- Encloses the lead screw of a crawler's camera lift, so that screw and nut run clean and dry.
- Datum: front face of the hull's tower, on the screw's axis.
- Rear end: enters a 19.1 mm bore in the tower, 9 mm deep. An O-ring of 1.5 mm cord sits in that bore, 3.4 to 5.5 mm behind the face. The tube is pushed in from the front.
- Front end: a guide block starts 184 mm ahead; its 19.1 mm bore ends at a step at 190 mm.
- Inside: a nut of 16.5 mm diameter travels the length.
- The hull's deck lies 11 mm below the axis.
- Silt, stones and 10 m of water outside. 100 a year.

Both bores are 19.1 mm and the nut is 16.5, which leaves room for precision tube of 19 x 1 mm. Its 17 mm bore clears the nut by 0.25 mm a side. Water pressure is no issue: 0.1 × 9.5/1 is about 1 MPa. The wall is there for knocks over the free 184 mm, and 316 stainless needs no coating that knocks could chip.

The piece is sawn to 198 mm. It reaches from the guide's step to 8 mm inside the tower, past the O-ring. The rear end has a polished 20° cone down to 17.8 mm, so that it spreads the O-ring instead of cutting it. The cone is 1.6 mm long and ends before the groove. The front end is bonded into the guide.

The part in CadQuery (millimetres):

```python
"""Screw tube. z counts forward along the screw's axis from the tube's rear end, which lies 8 mm behind the tower's front face."""

import math
import cadquery as cq


def tan(angle):
    return math.tan(math.radians(angle))


EDGE = 0.4  # lead-in of shafts, seats and pin holes
SEAL_LEAD = 20
d, wall, length, tip = 19, 1, 198, 17.8  # tip: the small end of its lead-in cone

# Half a section through the tube, as (radius, z)
profile = [
    (tip / 2, 0),
    (d / 2, (d - tip) / 2 / tan(SEAL_LEAD)),
    (d / 2, length - EDGE),
    (d / 2 - EDGE, length),
    (d / 2 - wall, length),
    (d / 2 - wall, 0),
]

result = cq.Workplane("XZ").polyline(profile).close().revolve(360, (0, 0, 0), (0, 1, 0))
```
